Left wing of a 7 kg survey aircraft; 400 a year. In mm: x from the centreline, y aft of the root's leading edge, z up.

- Lifts 35 N at 18 m/s; 2.5 g in turns. Tip within x 1200.
- Root rib at x 112: chord 298, 34 thick, underside z 103. Its connector needs y 97–167.
- Carbon spars: Ø18 (y 45, z 116) to x 745; Ø16 (y 180, z 114) to x 434.
- Boom brackets on both spars at x 425: necks 6 wide, 24 and 22 long, tops z 127.5 and 124.5.
- Aileron x 531–878, hinge y 222, z 115; Ø2.5 hinge shanks at x 580, 705, 830.
- Flush covers, 1.5 thick on 1.6 frames: x 586–652, y 87–163, frame 4 wider; x 376–414.5, y 103–161, frame from x 372. Socket cradle x 356–376, y 120–144, to z 117.5.
- Leads run from root to x 604.
- A film closes the underside.

Lift comes first. With about 0.26 m² outboard of the root, 35 N at 18 m/s needs a lift coefficient of 0.68, well short of stall in level flight. A 2.5 g turn takes 87.5 N, which at 18 m/s would need 1.70, past the stall at about 1.3; such turns must be flown at 22 m/s or more, where 1.14 is enough. The chord stays near 298 mm over the inner half and rounds off to a tip at x 1080.

I choose an aerofoil with a flat underside and mould it in foam. Every bay, channel and pocket then opens downward and leaves the mould in one direction, and one flat film can cover the bays.

The bays leave 3.6 mm of skin above, with foam ribs between them, mostly about 5 mm thick at the top and 3.5 mm at the bottom. The spar channels have round tops and open below, so each tube is laid in and glued with its boom bracket already on it.

A duct 22 mm wide takes the leads. The hinge holes run level, across the mould's draw, so they are drilled 18 mm deep afterwards.

CAD program (FreeCAD, mm):

```python
"""Left wing."""

import math
import FreeCAD as App
import Part
from FreeCAD import Vector

DRAFT = 1.2
SLOPE = math.tan(math.radians(DRAFT))
WING_WALL = 3.6
COVER_T = 1.5
CLARK_Y = [(0, 3.5, 3.5), (1.25, 5.45, 1.75), (2.5, 6.5, 1.15), (5, 7.9, 0.5), (10, 9.6, 0.1), (15, 10.68, 0.03), (20, 11.36, 0.01),
           (30, 11.7, 0), (40, 11.4, 0), (50, 10.52, 0), (60, 9.15, 0), (70, 7.35, 0), (80, 5.22, 0), (90, 2.8, 0), (97, 0.9, 0), (100, 0, 0)]
TRAILING_EDGE = 3
WING_Z, CHORD, WING_T = 103, 298, 34
ROOT_X = 112
WING = [(ROOT_X - 1, 0, CHORD, WING_Z, WING_T), (530, 6, CHORD, WING_Z, 33), (700, 10, 290, WING_Z, 31), (880, 19, 272, WING_Z, 26.5),
        (950, 30, 261, WING_Z, 24.5), (1000, 50, 253, 106, 21), (1040, 82, 248, 111, 15), (1066, 122, 246, 116, 9), (1080, 178, 245, 119, 3)]
WING_BAYS = [(118, 212, 58.5, 167.5), (217, 311, 58.5, 167.5), *((*x, 192.5, 275) for x in ((118, 212), (217, 311), (316, 411))),
             (416, 434, 62, 164), (439, 525, 58.5, 177.5), (439, 525, 182.5, 275), (591, 648, 58.5, 213)]
SHAPED_BAYS = [[(316, 58.5), (411, 58.5), (411, 167.5), (316, 167.5), (316, 150), (377, 150), (377, 114), (316, 114)],
               [(530, 58.5), (586, 58.5), (586, 186), (575, 197), (575, 213), (530, 213)],
               [(657, 58.5), (702.5, 58.5), (702.5, 190), (700, 197), (700, 213), (657, 213)],
               [(707.5, 58.5), (750, 58.5), (760, 36), (827.5, 44), (827.5, 190), (825, 197), (825, 213), (710, 213), (710, 197), (707.5, 190)],
               [(832.5, 44.5), (941, 57.5), (941, 243), (885, 249), (885, 213), (835, 213), (835, 197), (832.5, 190)]]
DUCT_HALF, DUCT_TOP = 11, 122
SPARS = [(45, 116, 18, 745), (180, 114, 16, 434)]  # y, z, diameter, outer end
SLIP = 0.1
PLUG_Y = 132
AILERON_X = (531, 878)
AILERON_Y = 222
AILERON_Z = 115
AILERON_HINGES = (580, 705, 830)
HINGE_GAP, HINGE_D, HINGE_LONG, HINGE_NOTCH = 0.6, 2.5, 20, (5.4, 6)
HORN_X = 634
SERVO_Y = 125
COVER_X = (-48, 18)
COVER_HALF = 38
FRAME_LAP = 4
FRAME_T = 1.6
BOOM_X = 425
BOOM_Z = 90
BOOM_PLUG = (21, 13, 20, 14, 9)
BOOM_PLUG_X = 376
CRADLE_WALL = 1.5
PLUG_COVER_HALF = 29
SADDLE_RIM = 3
SADDLE_NECK = 3
SADDLE_CROWN = 2.5


def lean(degrees):
    return math.tan(math.radians(degrees))


def outline(points, r=0):
    """A closed wire through the points of one plane, its corners rounded."""
    if not r:
        return Part.makePolygon(points + points[:1])
    corners = []
    for before, at, after in zip(points[-1:] + points, points, points[1:] + points[:1]):
        a, b = (before - at).normalize(), (after - at).normalize()
        half = math.acos(a.dot(b)) / 2
        run = r / math.tan(half)
        corners.append((at + a * run, at + (a + b).normalize() * (r / math.sin(half) - r), at + b * run))
    edges = []
    for (start, middle, end), following in zip(corners, corners[1:] + corners[:1]):
        edges.append(Part.Arc(start, middle, end).toShape())
        edges.append(Part.LineSegment(end, following[0]).toShape())
    return Part.Wire(edges)


def grown(points, by):
    """A polygon with its sides moved outward."""
    points = [Vector(*p) for p in points]
    turn = math.copysign(1, sum(a.cross(b).z for a, b in zip(points, points[1:] + points[:1])))
    out = []
    for before, at, after in zip(points[-1:] + points, points, points[1:] + points[:1]):
        m, n = (way.normalize().cross(Vector(0, 0, turn)) for way in (at - before, after - at))
        out.append(at + (m + n) * (by / (1 + m.dot(n))))
    return out


def span(a0, a1, b0, b1):
    return [(a0, b0), (a1, b0), (a1, b1), (a0, b1)]


def drafted(points, floor, mouth, r=0):
    """A prism that has the outline at its floor and opens toward its mouth."""
    ends = ((floor, 0), (mouth, abs(mouth - floor) * SLOPE))
    return Part.makeLoft([outline([Vector(p.x, p.y, z) for p in grown(points, by)], r) for z, by in ends], True, True)


def drilled(at, along, d, depth):
    """A hole as a twist drill leaves it."""
    end = at + along * depth
    return Part.makeCylinder(d / 2, depth, at, along).fuse(Part.makeCone(d / 2, 0, d / 2 * lean(31), end, along))


def less(shape, tools):
    for tool in tools:
        shape = shape.cut(tool)
    return shape


def even(rows, count, sizes):
    """Rows at even steps, on curves that pass through the given ones and never overshoot them."""
    steps = [math.hypot(b[0] - a[0], max(abs(v - u) for u, v in zip(a[1:sizes], b[1:sizes]))) for a, b in zip(rows, rows[1:])]
    rates = [[(v - u) / h for u, v in zip(a, b)] for a, b, h in zip(rows, rows[1:], steps)]
    slopes = [rates[0], *([2 * p * q / (p + q) if p * q > 0 else 0 for p, q in zip(a, b)] for a, b in zip(rates, rates[1:])), rates[-1]]
    out = []
    for i in range(count):
        s, k = i * sum(steps) / (count - 1), 0
        while k < len(steps) - 1 and s > steps[k]:
            s, k = s - steps[k], k + 1
        t, h = s / steps[k], steps[k]
        out.append([(1 + 2 * t) * (1 - t) ** 2 * a + t * (1 - t) ** 2 * h * p + t * t * (3 - 2 * t) * b + t * t * (t - 1) * h * q
                    for a, b, p, q in zip(rows[k], rows[k + 1], slopes[k], slopes[k + 1])])
    return out


def wing_section(x, front, rear, under, thick):
    """The wing's aerofoil at x"""
    def at(percent, ordinate):
        return Vector(x, front + (rear - front) * percent / 100, under + thick * ordinate / CLARK_Y[7][1])

    lower = [at(p, low) for p, _, low in CLARK_Y[7:0:-1]]
    upper = [at(p, high) + Vector(0, 0, TRAILING_EDGE * p / 100) for p, high, _ in CLARK_Y]
    marks = [-math.sqrt(row[0]) for row in CLARK_Y[7:0:-1]] + [math.sqrt(row[0]) for row in CLARK_Y]
    points = lower + upper
    corner = Vector(x, rear, under)
    curve = Part.BSplineCurve()
    curve.interpolate(Points=points, Parameters=marks)
    return Part.Wire([curve.toShape(), Part.LineSegment(points[-1], corner).toShape(), Part.LineSegment(corner, points[0]).toShape()])


def wing_skin():
    return Part.makeLoft([wing_section(*row) for row in even(WING, 40, 3)], True, False, False, 8)


def under_pocket(x0, x1, y0, y1, ceiling, r=0):
    return drafted(span(x0, x1, y0, y1), ceiling, WING_Z - 8, r)


def spar_channel(y, z, d, end):
    flare = [(y - d / 2, z), (y - d / 2 - SLOPE * (z - WING_Z + 8), WING_Z - 8)]
    left, right = [Vector(100, a, b) for a, b in flare], [Vector(100, 2 * y - a, b) for a, b in flare]
    arc = Part.Arc(left[0], Vector(100, y, z + d / 2), right[0]).toShape()
    profile = Part.Wire([arc, *Part.makePolygon(left + right[::-1]).Edges])
    return Part.Face(profile).extrude(Vector(end, 0, 0)).common(under_pocket(90, end + 0.5, y - 20, y + 20, z + d))


def hinge_notch(x, y):
    return span(x - HINGE_NOTCH[0] / 2, x + HINGE_NOTCH[0] / 2, y - HINGE_NOTCH[1] / 2, y + HINGE_NOTCH[1] / 2)


def saddle_size(spar):
    """Its length along the boom, and its top above the boom's axis."""
    _, z, d, _ = spar
    return d + 2 * SADDLE_RIM, z + d / 2 + SADDLE_CROWN - BOOM_Z


def wing_hollows(skin):
    """All that the lower half of the left wing's mould forms"""
    top, lap, frame = WING_Z + WING_T + 3, COVER_HALF + FRAME_LAP + 0.2, WING_Z + COVER_T + FRAME_T
    cradle, rim = BOOM_PLUG[0] / 2 + SLIP + CRADLE_WALL, PLUG_COVER_HALF + 0.2
    ceiling = skin.translated(Vector(0, 0, -WING_WALL))
    return [
        under_pocket(80, ROOT_X, -20, CHORD + 20, top),  # the root face
        under_pocket(AILERON_X[0] - 1.5, AILERON_X[1] + 1.5, AILERON_Y - HINGE_GAP, CHORD + 20, top - 12),
        *(drafted(hinge_notch(x, AILERON_Y), top - 13, WING_Z - 7) for x in AILERON_HINGES),
        *(ceiling.common(under_pocket(*bay, top)) for bay in WING_BAYS),
        *(ceiling.common(drafted(bay, top, WING_Z - 8)) for bay in SHAPED_BAYS),
        *(spar_channel(*spar) for spar in SPARS),
        *(under_pocket(BOOM_X - SADDLE_NECK, BOOM_X + SADDLE_NECK, spar[0] - long / 2, spar[0] + long / 2, BOOM_Z + high) for spar in SPARS for long, high in [saddle_size(spar)]),
        under_pocket(101, HORN_X - 30, PLUG_Y - DUCT_HALF, PLUG_Y + DUCT_HALF, DUCT_TOP),
        under_pocket(102, ROOT_X + 12, PLUG_Y - 35, PLUG_Y + 35, DUCT_TOP + 2),  # for the plug
        under_pocket(BOOM_PLUG_X - BOOM_PLUG[2] - 0.2, BOOM_PLUG_X + 5, PLUG_Y - cradle, PLUG_Y + cradle, WING_Z + COVER_T + BOOM_PLUG[1]),
        under_pocket(BOOM_PLUG_X - FRAME_LAP - 0.2, BOOM_X - 7, PLUG_Y - rim, PLUG_Y + rim, frame),
        under_pocket(HORN_X + COVER_X[0] - FRAME_LAP - 0.2, HORN_X + COVER_X[1] + FRAME_LAP + 0.2, SERVO_Y - lap, SERVO_Y + lap, frame, 4)]


def wing_blank():
    skin = wing_skin()
    return less(skin, wing_hollows(skin))


def wing_holes():
    """Drilled after moulding: for the hinges"""
    return [(Vector(x, AILERON_Y - HINGE_NOTCH[1] / 2 + 0.5, AILERON_Z), Vector(0, -1, 0), HINGE_D, HINGE_LONG - 2) for x in AILERON_HINGES]


result = less(wing_blank(), [drilled(*hole) for hole in wing_holes()])
Part.show(result)
```
